Our belt tensioner is damped by a shoe that the arm drags along the inside of a fixed cup. The spring's top coil presses it outward with 1.1 kN at mid travel and 1.6 kN at most.

Heights are from the engine face:
- Cup: machined aluminium wall at radius 31, from a ledge at 35.5 up to 46, where its mouth opens.
- Coil: outside radius 27. The top coil's wire is 8 mm tall, its underside at 36.4 at the shoe's middle. The coil below reaches height 36.1 at one end of the shoe and must not be touched.
- Arm: a straight-sided pocket, 46.4 mm wide at its ceiling, which is at 49. Its sides reach down to 38 and push the shoe either way.

Drag of 4 to 11 Nm at mid travel is wanted. It runs dry at −40 to 120 °C and in damp. One per tensioner, 150,000 a year.

The gap between coil and wall makes this a curved block, 4 mm thick. I mould it in PA6, which runs dry on aluminium. At a friction of 0.15 the drag is 1,090 N × 0.15 × 31 mm = 5.1 Nm, and at 0.3 it is twice that, so the grade has to be settled by test.

It is 44.8 mm wide, which leaves 0.8 mm at each end of the pocket. At 46 mm, with 0.2 mm at each end, little motion would be lost when the arm reverses, but that is too little room for PA6. Soaked, it grows by some 2.5%, or 1.15 mm over 46 mm, against 0.4 mm of play, and could wedge between the pocket's sides instead of following the wall. At 44.8 mm, water adds 1.1 mm and heat to 120 °C some 0.3 mm more than the pocket gains, 1.4 mm in all against 1.6 mm of play. A dry shoe gives the arm some 4.7° of play, in which only the coil's rub on the shoe is sure to drag. At a friction of 0.15 that is 1,090 N × 0.15 × 27 mm = 4.4 Nm, just above the 4 Nm wanted, so the test must cover the grade on the painted wire too. Its height of 12.8 mm leaves 0.7 mm under the ceiling, so heat and damp don't jam it there. Over about 10 mm of contact height the pressure is some 2.4 MPa at mid travel.

The foot of the inner face is cut back by 1.2 mm to stay off the coil below, and the foot's outer edge is chamfered to enter the cup. The mould opens radially, so the two working faces need no draft.

CAD program (CadQuery, mm):

```python
"""Damping shoe. Damping shoe between the top coil and the cup's friction band.

Heights count from the cup's ledge, 35.5 above the engine face; z is the pivot's axis.
"""

import cadquery as cq

WIRE_W = 5
COIL_R = 24.5
COIL_OUT = COIL_R + WIRE_W / 2
SHOE_W = 44.8  # 0.8 short of the pocket's side at each end, as PA6 swells
SHOE_H = 12.8
SHOE_BACK = 16  # cuts the tips off blunt
SHOE_RELIEF, SHOE_RELIEF_H = 1.2, 1.5  # keeps its foot off the second coil
LEAD_IN = 0.7  # chamfers on the shoe and in the cup's mouth
BAND_D = 62


def ring(*corners):
    """A section of (r, z), revolved about z."""
    return cq.Workplane("XZ").polyline(corners).close().revolve(360, (0, 0, 0), (0, 1, 0))


band_r = BAND_D / 2
shoe = (
    cq.Workplane("YZ", origin=(SHOE_BACK, 0, 0))
    .rect(SHOE_W, SHOE_H, centered=(True, False))
    .extrude(band_r, taper=0.6)
    .intersect(
        ring((COIL_OUT + SHOE_RELIEF, 0), (band_r - LEAD_IN, 0), (band_r, 1), (band_r, SHOE_H), (COIL_OUT, SHOE_H),
             (COIL_OUT, SHOE_RELIEF_H))
    )
)

result = shoe
```
